We need a fin for the back of an aircraft that stands on its tail. It steadies the aircraft in cruise and carries one landing foot. Take x outward from the fin's root and z up from the ground.

The pod has a seat for a symmetrical section with its leading edge at z = 80, its trailing edge at z = 19 and a thickness of 7.8 mm. A 3 mm carbon rod comes out of the pod at z = 54 and reaches x = 167.5. The foot is a 1.2 mm wire that enters from below at x = 175 and ends at z = 40.

Blade area is to be at least 90 cm², and the tip may reach x = 240. A skidding landing pushes the foot's toe, at x = 240, sideways with 3.4 N. Keep it light. Outdoor use, 0 to 35 °C; 100 a year.

The sideways push gives 3.4 x 240 = 820 N mm at the root. I print the fin upright on its root, so that bending pulls across its layers, where a print is weakest. The carbon rod can take it all alone: 820 / 2.65 mm³ is about 310 MPa, which is modest for carbon. While the PLA is whole it is the stiffer of the two, with about 560 mm⁴ at 3 GPa against 4 mm⁴ at 130 GPa. So it bears some three quarters of the bending, at about 4.5 MPa across its layers, well under the 20 MPa or so that they hold. The rod lies in a 3.2 mm bore inside a solid band 4.6 mm wide.

The rest can be light. The PLA skin is 0.5 mm, with 0.5 mm webs at 45° that need no support, a flat stringer inside each skin and a 0.9 mm root rib. The blade is 210 mm long and sweeps back to a point, for about 109 cm². From x = 170 outward it is solid, which backs up the foot.

The foot's wire sits in a 5 mm sleeve across the trailing edge, with a 1.4 mm glue bore about 25 mm deep. A keel toward the root supports the sleeve while it prints.

The model, in FreeCAD:

```python
"""Upper fin."""

import math
import FreeCAD as App
import Part
from FreeCAD import Vector

GLUE = 0.1  # bond line
CAMBER, REFLEX, STRAIGHT_FROM = 0.011, 0.009, 0.56  # shares of the chord
EDGE = 0.8  # thickness of every trailing edge
SKIN = 0.5
WEB = 0.5
END_RIB = 0.9
STRINGER_W, STRINGER_DEPTH = 1.6, 1.3  # inside the skins, along their crests, where they are flattest
LEAD_IN = 0.5  # at the mouth of each bore
WIRE_HOLE = 1.4
ROD_HOLE = 3.2
FIN = [(35, 65, 20.5, 6.3), (55, 73.5, 21.5, 7.2), (85, 78, 21.5, 7.7), (130, 79.7, 20.5, 7.8), (185, 80, 19, 7.8), (240, 80, 19, 7.8)]  # the blade inward of its tip: distance from the tip, z of the leading and of the trailing edge, thickness
UPPER_FIN_ROWS = [(0, 25.5, 24, 0.9), (4, 34, 25.2, 1.8), (10, 43, 26, 3), (21, 54.5, 24.8, 4.9), *FIN]  # swept back to a point
FIN_STATIONS = (240, 215, 190, 166, 143, 121, 101, 84, 69, 56, 45, 35, 28, 21, 15, 10, 6, 3, 1.2, 0)
FIN_ROD_Z, FIN_ROD_L, FIN_SPAR, FIN_WEB_Z, CELL_CORNER = 54, 360, 4.6, 34, 0.8  # the rod lies in a spar; diagonal webs run from this to a second web
FIN_CREST_Z = 61.5  # a stringer inside each skin
UPPER_FIN_Y, UPPER_FIN_LENGTH, LOWER_FIN_Y, LOWER_FIN_LENGTH = -8.5, 210, -3.5, 230
FIN_ROD_SHORT = (UPPER_FIN_LENGTH + LOWER_FIN_LENGTH + LOWER_FIN_Y - UPPER_FIN_Y - FIN_ROD_L) / 2
FIN_SOCKET, FIN_SOCKET_Z, FIN_SOCKET_D = 35, 15, 5
SOCKET_KEEL = 38  # the socket's flanks close toward the root at this overhang
SOCKET_TOP = 40


def row_between(rows, x):
    """The row at x, on curves that pass through the given rows and never overshoot them."""
    k = min(max(sum(r[0] <= x for r in rows) - 1, 0), len(rows) - 2)
    step = lambda i: rows[i + 1][0] - rows[i][0]

    def slope(i, c):
        a = min(max(i - 1, 0), len(rows) - 3)
        p, q = ((rows[j + 1][c] - rows[j][c]) / step(j) for j in (a, a + 1))
        if i == a + 1:
            u, v = 2 * step(i) + step(a), step(i) + 2 * step(a)
            return (u + v) * p * q / (u * q + v * p) if p * q > 0 else 0
        near, far, share = (p, q, step(a)) if i == 0 else (q, p, step(a + 1))
        end = near + (near - far) * share / (step(a) + step(a + 1))
        return end if end * near > 0 else 0

    h, t = step(k), (x - rows[k][0]) / step(k)
    return [(1 + 2 * t) * (1 - t) ** 2 * rows[k][c] + t * (1 - t) ** 2 * h * slope(k, c) + t * t * (3 - 2 * t) * rows[k + 1][c] + t * t * (t - 1) * h * slope(k + 1, c) for c in range(1, len(rows[0]))]


def steps(a, b, count):
    return [a + (b - a) * k / count for k in range(count + 1)]


def curve(points):
    spline = Part.BSplineCurve()
    spline.interpolate(Points=points, Parameters=[float(k) for k in range(len(points))])
    return spline.toShape()


def polygon(points):
    return Part.makePolygon(points + points[:1])


def lofted(sections):
    return Part.makeLoft(sections, True, False, False, 8)


def barrel(d, start, end):
    way = end - start
    return Part.makeCylinder(d / 2, way.Length, start, way)


def lead_in(d, mouth, way):
    """The 45 degree chamfer at the mouth of a bore that runs in that way."""
    return Part.makeCone(d / 2 + 2 * LEAD_IN, d / 2 - LEAD_IN / 2, 2.5 * LEAD_IN, mouth - way * LEAD_IN, way)


def fin_row(from_tip, rows=FIN):
    return (*row_between(rows, from_tip), 0, 0)


def airfoil(row, z):
    """Mean line and half thickness of a section at height z."""
    nose, tail, thick, droop, cambered = row
    chord = nose - tail
    f = min(max((nose - z) / chord, 0), 1)
    fore, aft = max(1 - f / STRAIGHT_FROM, 0), max(f - STRAIGHT_FROM, 0) / (1 - STRAIGHT_FROM)
    mean = droop * fore**2 - cambered * chord * (CAMBER * 6.75 * (1 - fore) * fore**2 + REFLEX * aft**2)
    return mean, 1.5 * thick * math.sqrt(f) * (1 - f) * (1 - 0.45 * f) + EDGE / 2 * f


def foil_section(row_at, u, wall=0):
    """The airfoil at station u, or the room inside a skin of that wall."""
    row = row_at(u)
    nose, tail, thick = row[:3]
    if not wall:
        points = []
        for t in steps(-1, 1, 24):
            z = nose - (nose - tail) * t * t
            mean, half = airfoil(row, z)
            points.append(Vector(u, mean + math.copysign(half, t), z))
        return Part.Wire([curve(points), Part.makeLine(points[-1], points[0])])
    sweep = (row_at(u + 0.5)[0] - nose) / 0.5
    first, last = (2.4 * wall + 4 / thick) * math.hypot(1, sweep) / (nose - tail), 1 - wall / (0.8 * thick)
    upper, lower = [], []
    for t in steps(math.sqrt(first), math.sqrt(last), 12):
        z = nose - (nose - tail) * t * t
        mean, half = airfoil(row, z)
        half -= wall * math.hypot(1, (airfoil(row, z - 0.1)[1] - half) / 0.1 * math.hypot(1, sweep * (1 - t)))
        upper.append(Vector(u, mean - half, z))
        lower.append(Vector(u, mean + half, z))
    return Part.Wire([curve(upper), Part.makeLine(upper[-1], lower[-1]), curve(lower[::-1]), Part.makeLine(lower[0], upper[0])])


def foil_body(row_at, stations, wall=0):
    return lofted([foil_section(row_at, u, wall) for u in stations])


def stringer(row_at, side, z, stations):
    """A flat rib inside the upper (-1) or lower (1) skin."""
    def section(u):
        mean, half = airfoil(row_at(u), z)
        return polygon([Vector(u, mean + side * (half - deep), z + across * STRINGER_W / 2) for deep, across in ((-1, -1), (-1, 1), (STRINGER_DEPTH, 1), (STRINGER_DEPTH, -1))])

    return lofted([section(u) for u in stations])


def fin_cells(end):
    """A fin's hollows, seen from the side: the nose, a row of triangles between the diagonal webs, and the tail. Their corners are round, so that the nozzle follows them."""
    nose, fore, aft, tail = FIN_ROD_Z + FIN_SPAR / 2, FIN_ROD_Z - FIN_SPAR / 2, FIN_WEB_Z + WEB / 2, FIN_WEB_Z - WEB / 2
    high = fore - aft
    pitch = high + WEB * math.sqrt(2)
    hollows = [
        [(END_RIB, nose), (end, nose), (end - 30, nose + 30), (END_RIB, nose + 30)],
        [(END_RIB, tail), (END_RIB, tail - 20), (end - 20, tail - 20), (end, tail)],
    ]
    for k in range(int(end / pitch) + 1):
        base, apex = (fore, aft) if k % 2 else (aft, fore)
        x = END_RIB + k * pitch
        corners = [(max(x - high, END_RIB), base), (x + high, base), (x, apex)]
        if x + high > end:  # the last triangle is cut off at the end
            corners[1:2] = [(end, base), (end, apex + (base - apex) * (end - x) / high)]
        hollows.append(corners)
    prisms = []
    for corners in hollows:
        face = Part.Face(polygon([Vector(x, -9, z) for x, z in corners]))
        prism = face.extrude(Vector(0, 18, 0))
        prisms.append(prism.makeFillet(CELL_CORNER, [e for e in prism.Edges if e.BoundBox.YLength > 17]))
    return Part.makeCompound(prisms)


def foot_socket():
    """A round-ended sleeve across a fin's trailing edge."""
    r, low = FIN_SOCKET_D / 2, FIN_SOCKET_Z
    sleeve = Part.makeCylinder(r, SOCKET_TOP - 2 - low, Vector(0, 0, low))
    sleeve = sleeve.makeFillet(0.9, [e for e in sleeve.Edges if e.BoundBox.ZMax < low + 0.5])
    sleeve = sleeve.fuse(Part.makeCone(r, r / 2, 8, Vector(0, 0, SOCKET_TOP - 2)))
    sleeve = sleeve.rotated(Vector(0, 0, 0), Vector(0, 0, 1), 180)  # its seam lies within the gusset

    # a keel and a gusset toward the root carry it in the printer
    angle = math.radians(90 + SOCKET_KEEL)
    x, y = (r - 0.05) * math.cos(angle), (r - 0.05) * math.sin(angle)
    tip = -(r - 0.05) / math.sin(math.radians(SOCKET_KEEL))
    keel = Part.Face(polygon([Vector(x, y, low + 1), Vector(tip, 0, low + 1), Vector(x, -y, low + 1)]))
    keel = keel.extrude(Vector(0, 0, SOCKET_TOP - low - 4))
    half = EDGE / 2 + 0.1
    gusset = Part.Face(polygon([Vector(0, -half, low), Vector(0, -half, low + 9), Vector(-r - 8, -half, low + 9), Vector(-r, -half, low)]))
    gusset = gusset.extrude(Vector(0, 2 * half, 0))
    return sleeve.fuse(keel).fuse(gusset).removeSplitter()


rows = UPPER_FIN_ROWS
length = UPPER_FIN_LENGTH

row_at = lambda x: fin_row(length - x, rows)
stations = [length - from_tip for from_tip in FIN_STATIONS]
socket_x = length - FIN_SOCKET

room = foil_body(row_at, [x for x in stations if x <= socket_x], SKIN)
room = room.common(fin_cells(socket_x - FIN_SOCKET_D))
for side in (-1, 1):
    room = room.cut(stringer(row_at, side, FIN_CREST_Z, steps(-1, socket_x, 8)))

blade = foil_body(row_at, stations)
blade = blade.common(Part.makeBox(length + 10, 40, 100, Vector(0, -20, 0)))
blade = blade.fuse(foot_socket().translated(Vector(socket_x, 0, 0))).removeSplitter()
blade = blade.cut(room)
for tool in (
    barrel(ROD_HOLE, Vector(-1, 0, FIN_ROD_Z), Vector(length - FIN_ROD_SHORT + 0.5, 0, FIN_ROD_Z)),
    barrel(WIRE_HOLE, Vector(socket_x, 0, 0), Vector(socket_x, 0, SOCKET_TOP + GLUE)),
    lead_in(ROD_HOLE, Vector(0, 0, FIN_ROD_Z), Vector(1, 0, 0)),
    lead_in(WIRE_HOLE, Vector(socket_x, 0, FIN_SOCKET_Z), Vector(0, 0, 1)),
):
    blade = blade.cut(tool)

result = blade
Part.show(result)
```
